- Keeps a bonded bronze liner, and the seal behind it, from creeping forward out of a steel hub.
- Datum: the liner's front face. The hub's pocket is 25.6 mm in diameter and ends 5.5 mm in front of that face; nothing may stand out beyond it.
- The liner is a hexagon, 22 mm across flats and 25 mm over its corners, which are chamfered to 24 mm at the face. Its mouth is 18 mm.
- A square rod passes through, 16.85 mm over its corners. It slides 125 mm, turns with the hub and must not touch. At assembly it enters from the front, in plain view.
- Cylinder air at up to 8 bar must reach the liner freely.
- Load: only the rod's friction in liner and seal, should the bond let go.
- 1,500 a year.

With so little load, a plain pressed ring does the job. It is turned from free-cutting brass, C360.

The outside is 25.65 mm, a press of 0.05 mm in the pocket, with 0.5 mm chamfers to start it. Its 5.5 mm length fills the pocket flush to the hub's end.

The bore is 18.5 mm. That clears the rod's corners by 0.8 mm all round, leaves the air a way past the flats, and still leaves a face, from 21.5 mm outward, that bears on the liner: by 0.25 mm at the middle of its flats, and by 1.25 mm at its six corners, which is enough for this load. Chamfers of 1.5 mm at both ends of the bore guide the rod in; being equal, they let the ring go in either way round.

The part in build123d (millimetres):

```python
"""Seal retainer."""

import math
from build123d import *

edge = 0.5
lead = 0.3
hub_end = 77.5
liner_x = 38
liner_len = 34
pocket_d = 25.6
retainer_x, retainer_bore, retainer_press = liner_x + liner_len, 18.5, 0.05


def contour(corners, inside=False):
    """Points (x, diameter) of a turned contour, with its corners chamfered."""
    face = 100 if inside else -100
    row = [(corners[0][0], corners[0][1] + face), *corners, (corners[-1][0], corners[-1][1] + face)]
    points = []
    for before, (x, d, *size), after in zip(row, row[1:], row[2:]):
        for other in (before, after) if size else ():
            run = math.hypot(other[0] - x, (other[1] - d) / 2)
            points.append((x + (other[0] - x) * size[0] / run, d + (other[1] - d) * size[0] / run))
        if not size:
            points.append((x, d))
    return points


def sleeve(x0, x1, d, hole, outer_edge=lead, inner_edge=lead):
    return contour([(x0, d, outer_edge), (x1, d, outer_edge)]), contour([(x0, hole, inner_edge), (x1, hole, inner_edge)], True)


retainer_contours = sleeve(0, hub_end - retainer_x, pocket_d + retainer_press, retainer_bore, edge, 1.5)


def half_section(outside, inside=None):
    """The sketch that is revolved about X."""
    inside = inside or [(outside[0][0], 0), (outside[-1][0], 0)]
    with BuildSketch() as sketch:
        Polygon(*[(x, d / 2) for x, d in [*inside, *outside[::-1]]], align=None)
    return sketch.sketch


contours = retainer_contours

with BuildPart() as ring:
    revolve(half_section(*contours).faces(), Axis.X)

result = ring.part
```
